- This gear turns the drive through a right angle inside a small gearmotor and passes it on to a spur gear.
- Datum: where the motor's axis crosses the gear's own axis, a fixed 2 mm steel pin. z runs along the pin.
- Driver: a pinion on the motor's axis with 8 teeth, module 0.5, 20°, tip 5.25 mm. Its teeth reach from 5.2 to 9.2 mm from the pin. Reduction here: 3.25:1.
- Driven: a gear with 35 teeth, module 0.5, profile shift −0.4, 11 mm from the pin, from z −1.0 to 1.8. Reduction there: 35:9.
- Seats: housing boss at z −4.45, next gear at z 3.0.
- Room: a boss 7.5 mm across stands round the driven gear's axis, below z −1.
- Load: 19 N mm with the car's wheel held; 3,200 rpm running free.
- Greased; 40,000 a year.

3.25 × 8 gives 26 crown teeth, and 35:9 gives a 9-tooth pinion. Both turn together, so they are one moulding. Acetal runs on the steel pin with little wear.

The crown teeth lie between radii of 6.1 and 6.95 mm. At 6.5 mm their pitch is 2π × 6.5 / 26 = 1.57 mm, the same as the driver's. Their width changes along the radius, because the pitch does. The rim ends at 7.05 mm, 0.2 mm short of the neighbouring boss. A held wheel loads the crown with 19 / 6.5 = 2.9 N.

The small pinion runs from z −1.5 to 2.9, so it covers the driven gear's whole face. It has a profile shift of 0.4, which thickens its teeth, and the roots are fully rounded. Its top edges are chamfered, as the driven gear is dropped into mesh from there.

The bore is 2.1 mm with a lead-in at the back. A 1 mm web joins rim and hub.

The part in CadQuery (millimetres):

```python
"""Crown gear."""

import math
import cadquery as cq

PIN_BORE = 2.1
LEAD_IN = 0.3
PRESSURE_ANGLE, BACKLASH = 20, 0.08
CROWN_TEETH = 26
CROWN_PINION = (0.5, 9, 0.4, 5.8, 3.95)
CROWN_BACK, CROWN_WEB, CROWN_ROOT, CROWN_TIP, CROWN_HUB, CROWN_TOP = -4.4, 1, -2.75, -1.62, -1.5, 2.9  # heights along the pin
CROWN_TOOTH = [(6.1, 0.79, 0.33), (6.5, 1.15, 0.33), (6.95, 1.38, 0.25)]  # radius, and a tooth's width there at its root and tip
CROWN_RIM = (5.95, 7.05)


def polar(radius, degrees):
    return radius * math.cos(math.radians(degrees)), radius * math.sin(math.radians(degrees))


def gear_outline(plane, module, teeth, shift, tip_d, foot_d):
    """Involute teeth with fully rounded roots, the first on x; each flank is the arc through three points of its involute."""
    pitch_r, angle, pitch = module * teeth / 2, math.radians(PRESSURE_ANGLE), 360 / teeth
    base_r, tip_r, foot_r = pitch_r * math.cos(angle), tip_d / 2, foot_d / 2
    thickness = module * (math.pi / 2 + 2 * shift * math.tan(angle)) - BACKLASH / 2
    start_r = max(base_r, foot_r)
    middle_r = (tip_r + 2 * start_r) / 3

    def half(radius):
        roll = math.acos(min(base_r / radius, 1))
        return math.degrees(thickness / (2 * pitch_r) + math.tan(angle) - angle - math.tan(roll) + roll)

    outline = plane.moveTo(*polar(foot_r, -half(foot_r)))
    for middle in [k * pitch for k in range(teeth)]:
        if foot_r < base_r:
            outline = outline.lineTo(*polar(base_r, middle - half(base_r)))
        outline = (
            outline
            .threePointArc(polar(middle_r, middle - half(middle_r)), polar(tip_r, middle - half(tip_r)))
            .threePointArc(polar(tip_r, middle), polar(tip_r, middle + half(tip_r)))
            .threePointArc(polar(middle_r, middle + half(middle_r)), polar(start_r, middle + half(start_r)))
        )
        if foot_r < base_r:
            outline = outline.lineTo(*polar(foot_r, middle + half(foot_r)))
        outline = outline.tangentArcPoint(polar(foot_r, middle + pitch - half(foot_r)), relative=False)
    return outline.close()


def pinion_teeth(gear, foot, top):
    """A pinion from foot to top, with the ends of its teeth chamfered for the wheel that drops into mesh."""
    tip_r = gear[3] / 2
    chamfer = (
        cq.Workplane("XZ")
        .polyline([(tip_r - 2 * LEAD_IN, top), (tip_r + 2 * LEAD_IN, top - 2 * LEAD_IN), (tip_r + 2 * LEAD_IN, top)])
        .close()
        .revolve(360, (0, 0, 0), (0, 1, 0))
    )
    return gear_outline(cq.Workplane("XY", origin=(0, 0, foot)), *gear).extrude(top - foot).cut(chamfer)


tooth = cq.Solid.makeLoft(
    [
        cq.Wire.makePolygon(
            [
                cq.Vector(radius, -root / 2, CROWN_ROOT),
                cq.Vector(radius, root / 2, CROWN_ROOT),
                cq.Vector(radius, tip / 2, CROWN_TIP),
                cq.Vector(radius, -tip / 2, CROWN_TIP),
            ],
            close=True,
        )
        for radius, root, tip in CROWN_TOOTH
    ],
    True,
)
teeth = cq.Workplane("XY").polarArray(0, 0, 360, CROWN_TEETH).eachpoint(lambda loc: tooth.moved(loc))

hub_r = CROWN_PINION[3] / 2 + 0.1
crown = (
    cq.Workplane("XZ")
    .polyline([
        (0, CROWN_BACK), (CROWN_RIM[1], CROWN_BACK), (CROWN_RIM[1], CROWN_ROOT), (CROWN_RIM[0], CROWN_ROOT),
        (CROWN_RIM[0] - 0.2, CROWN_BACK + CROWN_WEB), (hub_r + 0.1, CROWN_BACK + CROWN_WEB), (hub_r, CROWN_HUB), (0, CROWN_HUB),
    ])
    .close()
    .revolve(360, (0, 0, 0), (0, 1, 0))
    .union(teeth)
    .union(pinion_teeth(CROWN_PINION, CROWN_HUB, CROWN_TOP))
    .faces("<Z").workplane(origin=(0, 0, CROWN_BACK)).hole(PIN_BORE)
    .faces("<Z").edges(cq.selectors.RadiusNthSelector(0)).chamfer(LEAD_IN)
)

result = crown
```
